Dirt picked up by a floor robot collects in a box that the user draws out at the rear and empties.

Datum: floor, under the robot's middle; y rearward, z up.
- Bay: 188 wide at z 10, widening 0.6 degrees a side; rails at z 12, lintel at z 69. The robot's rear has a radius of 162.8.
- The bay's front wall, at y 70, has air mouths 82 wide at z 29 to 41 (in) and 53 to 60 (out). A 5 mm gasket between must be squeezed to 3.2.
- Inlet flap: 88 wide, 19.5 long, 3 mm pins at y 76.7, z 45.8. It must close by its own weight.
- Filter tray: underside at z 50, its pocket 116 x 46 and 14.6 deep.
- Lid: 2 mm hinge pins at y 74.8, z 66.3.
- Sliding latch: 29.7 wide, rear middle, from z 33 up, moving 3 mm down; its 5.2 mm stem, at y 155, reaches down to z 28.
- At least 0.35 litre and 0.35 kg. It will be dropped.
- 60,000 a year.

A full bin slips out of a hand sooner or later, so I mould it in PC, with 2 mm walls. Its sides follow the bay's 0.6 degree taper with 0.4 mm of play, and that taper is also the mould's draft. The front stands at y 73.2, which gives the gasket its 3.2 mm.

Under the tray there is 134 cm² x 3.6 cm, less 0.08 litre for the filter's pocket: 0.4 litre.

The flap lies on a seat that leans 12 degrees, so its weight presses it shut. Its pins drop into slots that are open above, with a screw boss beside each to close them. Ribs along the walls carry the tray at z 50.

At the rear, a chute behind a wall, 2.2 mm thick at the foot and 1.4 mm at the top, keeps dirt out of the latch. Its back is open over a width of 24 mm for a finger. Inside, a small bead gives the lid's hook something to click under.

Slides form the two mouths and the hinge holes, and a blade from below the underside of the bead; the core forms the rest of the inside.

CAD program (CadQuery, mm):

```python
"""Bin."""

import math
import cadquery as cq

WALL = 2
RIB = 2.4  # root of a tall wall, which its draft thins
DRAFT = 0.6
LEAN = math.tan(math.radians(DRAFT))
FLOOR_Z = 10
BAY_Y = 70
INLET, OUTLET, MOUTH_X = (29, 41), (53, 60), 41  # heights and half width of the bin's two mouths
PIN_D = 2
GASKET_GAP = 3.2
BIN_X, BIN_R, BIN_Z, BIN_TOP = 93.6, 162, 12.1, 68.5
BIN_Y = BAY_Y + GASKET_GAP
HINGE_Y = BIN_Y + 1.6
HINGE_Z = 66.3
HINGE_R = 2.2
FLAP_Y = BIN_Y + 3.5
FLAP_Z = 45.8
FLAP_X = 44
FLAP_T = 1.68
FLAP_PIN = 3
FLAP_LEAN = 12
KEEPER = (FLAP_X + 3.2, FLAP_Y + 4.1, FLAP_Z + FLAP_PIN / 2 + 0.3)  # a screw whose washer head shuts the flap's bearing
TRAY_Z = 50
CHUTE_X, CHUTE_Y, CHUTE_Z, LATCH_Y, LATCH_TOP, LATCH_TRAVEL = 15, 148.5, 28, 155, 49, 3
POCKET_X = 12
TAB_X = 11
CLICK_X = 4
CLICK_Y = 149
CLICK_Z = 57.4
PILOT = {2.2: 1.8}


def peg(x, y, z0, z1, d, draft=DRAFT):
    """Round, d across at z0, and narrowing toward z1 by the draft."""
    end_r = d / 2 - abs(z1 - z0) * math.tan(math.radians(draft))
    (low, low_r), (high, high_r) = sorted([(z0, d / 2), (z1, end_r)])
    return cq.Workplane(obj=cq.Solid.makeCone(low_r, high_r, high - low, cq.Vector(x, y, low)))


def slab(x0, x1, y0, y1, z0, z1, draft=DRAFT):
    """A drafted block; it is at size at z0 and narrows toward z1."""
    inset = abs(z1 - z0) * math.tan(math.radians(draft))
    return (
        cq.Workplane("XY", origin=((x0 + x1) / 2, (y0 + y1) / 2, z0))
        .rect(x1 - x0, y1 - y0)
        .workplane(offset=z1 - z0)
        .rect(x1 - x0 - 2 * inset, y1 - y0 - 2 * inset)
        .loft(ruled=True)
    )


def box(x0, x1, y0, y1, z0, z1):
    return cq.Workplane("XY").box(x1 - x0, y1 - y0, z1 - z0, centered=False).translate((x0, y0, z0))


def turned(profile):
    """A profile of (r, z) revolved about z."""
    return cq.Workplane("YZ").polyline(profile).close().revolve(360, (0, 0, 0), (0, 1, 0))


def sideways(profile, x0, x1):
    """A profile of (y, z) extruded along x."""
    return cq.Workplane("YZ", origin=(x0, 0, 0)).polyline(profile).close().extrude(x1 - x0)


def pilot(x, y, mouth, floor, screw):
    """A cored hole for a thread-forming screw, with a lead-in."""
    r = PILOT[screw] / 2
    profile = [(0, floor), (r - (mouth - floor) * LEAN, floor), (r, mouth - 0.3), (r + 0.3, mouth), (0, mouth)]
    return turned(profile).translate((x, y, 0))


def both(body):
    """The body and its mirror image on the other side."""
    return body.mirror("YZ", union=True)


def bin_body(inset, z0, z1):
    """The bin's drafted outline between two heights, solid."""
    x, r = BIN_X - inset, BIN_R - inset
    rounded = turned([
        (0, BIN_Z + inset),
        (r - 4 + inset / 2, BIN_Z + inset),
        (r + 6 * LEAN, BIN_Z + 4 + inset / 2),
        (r + 70 * LEAN, FLOOR_Z + 70),
        (0, FLOOR_Z + 70),
    ])
    return (
        rounded
        .intersect(slab(-x, x, BIN_Y + inset, 200, FLOOR_Z, 80, -DRAFT))
        .intersect(box(-100, 100, 0, 200, z0, z1))
    )


def chute(grow, z0, z1, draft):
    return slab(-CHUTE_X - grow, CHUTE_X + grow, CHUTE_Y - grow, 180, z0, z1, draft)


def seat_y(z):
    """The flap's seat leans, so that the flap's weight keeps it shut."""
    lean = math.radians(FLAP_LEAN)
    return FLAP_Y - FLAP_T / math.cos(lean) + (FLAP_Z - z) * math.tan(lean)


def bead_window():
    """Through the chute's floor and up its wall, under the bead."""
    front, back, lean = CLICK_Y - 0.85, CLICK_Y + 0.4, (CLICK_Z - BIN_Z) * LEAN
    window = [(front - lean, BIN_Z), (back + lean, BIN_Z), (back, CLICK_Z), (CLICK_Y, CLICK_Z), (front, CLICK_Z - 0.85)]
    return sideways(window, -10, 10).intersect(
        slab(-CLICK_X - 1.2, CLICK_X + 1.2, 100, 200, CLICK_Z, BIN_Z, -DRAFT)
    )


floor, sill, head = BIN_Z + WALL, INLET[0] - 2.5, FLAP_Z - 1.5
seat = [(BIN_Y + 1, floor - 1), (seat_y(sill) + 0.15, floor - 1), (seat_y(sill), sill), (seat_y(head), head), (BIN_Y + 1, head)]
bead = [(CLICK_Y - 1.2, CLICK_Z - 1.2), (CLICK_Y, CLICK_Z), (CLICK_Y, CLICK_Z + 0.4), (CLICK_Y - 1.2, CLICK_Z + 2.8)]
x, y, keeper_z = KEEPER

# The shell, with the inside of the chute and the hollow under it
dust_bin = (
    bin_body(0, 0, BIN_TOP)
    .cut(bin_body(WALL, 0, 80).cut(chute(RIB, BIN_Z, 80, DRAFT)))
    .cut(bin_body(WALL, CHUTE_Z + WALL, 80).intersect(chute(0, CHUTE_Z + WALL, 80, -DRAFT)))
    .cut(chute(0.3, 0, CHUTE_Z, DRAFT).intersect(peg(0, 0, 0, CHUTE_Z, 2 * (BIN_R - 1.4))))
)

# Open at the top: for the finger and the latch's pad, the lid's tab, and the lid's knuckle
dust_bin = (
    dust_bin
    .cut(slab(-POCKET_X, POCKET_X, LATCH_Y, 180, LATCH_TOP - WALL - LATCH_TRAVEL - 0.3, 80, -DRAFT))
    .cut(box(-TAB_X - 0.4, TAB_X + 0.4, CHUTE_Y - 4, CHUTE_Y + 1, BIN_TOP - WALL - 0.1, 80))
    .cut(slab(-BIN_X + 1.4, BIN_X - 1.4, 60, 80, BIN_TOP, HINGE_Z - HINGE_R - 0.2))
    .cut(cq.Workplane("XY", origin=(0, LATCH_Y, CHUTE_Z - 1)).circle(5.4 / 2).extrude(4))
)

dust_bin = (
    dust_bin
    .union(sideways(bead, -CLICK_X - 1, CLICK_X + 1))
    .union(sideways(seat, -FLAP_X - 1, FLAP_X + 1))
)

# The flap's bearings with the bosses of their keepers, and the ribs that carry the filter tray
bearing = slab(FLAP_X + 0.4, FLAP_X + 2.8, BIN_Y + 1, y, floor - 1, keeper_z).union(
    peg(x, y, keeper_z, floor - 1, 4.6, -DRAFT)
)
back_rib = slab(BIN_R - 7, BIN_R - 1, -1, 1, BIN_Z + 4, TRAY_Z).rotate((0, 0, 0), (0, 0, 1), 68)
back_rib_foot = box(BIN_R - 7, BIN_R - 3.5, -1, 1, floor - 1, BIN_Z + 5).rotate((0, 0, 0), (0, 0, 1), 68)
dust_bin = (
    dust_bin
    .union(both(bearing))
    .union(both(slab(61, 63, BIN_Y + 1, BIN_Y + 8, floor - 1, TRAY_Z)))
    .union(both(slab(BIN_X - 7, BIN_X - 0.5, 104, 106, floor - 1, TRAY_Z)))
    .union(both(back_rib))
    .union(both(back_rib_foot))
)

# The bearings' slots, the keepers' pilots, the mouths, the bead's window and the hinge's holes
bearing_slot = box(
    FLAP_X, FLAP_X + 3,
    FLAP_Y - FLAP_PIN / 2 - 0.15, FLAP_Y + FLAP_PIN / 2 + 0.15,
    FLAP_Z - FLAP_PIN / 2, TRAY_Z,
)
hinge_hole = (
    cq.Workplane("YZ", origin=(BIN_X - 3, HINGE_Y, HINGE_Z))
    .circle((PIN_D + 0.15) / 2)
    .extrude(140 - (BIN_X - 3))
)
dust_bin = (
    dust_bin
    .cut(both(bearing_slot))
    .cut(both(pilot(x, y, keeper_z, keeper_z - 12, 2.2)))
    .cut(slab(-FLAP_X - 0.4, FLAP_X + 0.4, 60, seat_y(sill) - WALL + 0.1, FLOOR_Z, sill - WALL))
    .cut(box(-MOUTH_X, MOUTH_X, 20, seat_y(INLET[0]) + 0.3, *INLET))
    .cut(box(-MOUTH_X, MOUTH_X, 20, BIN_Y + WALL + 0.3, *OUTLET))
    .cut(bead_window())
    .cut(both(hinge_hole))
)

result = dust_bin
```
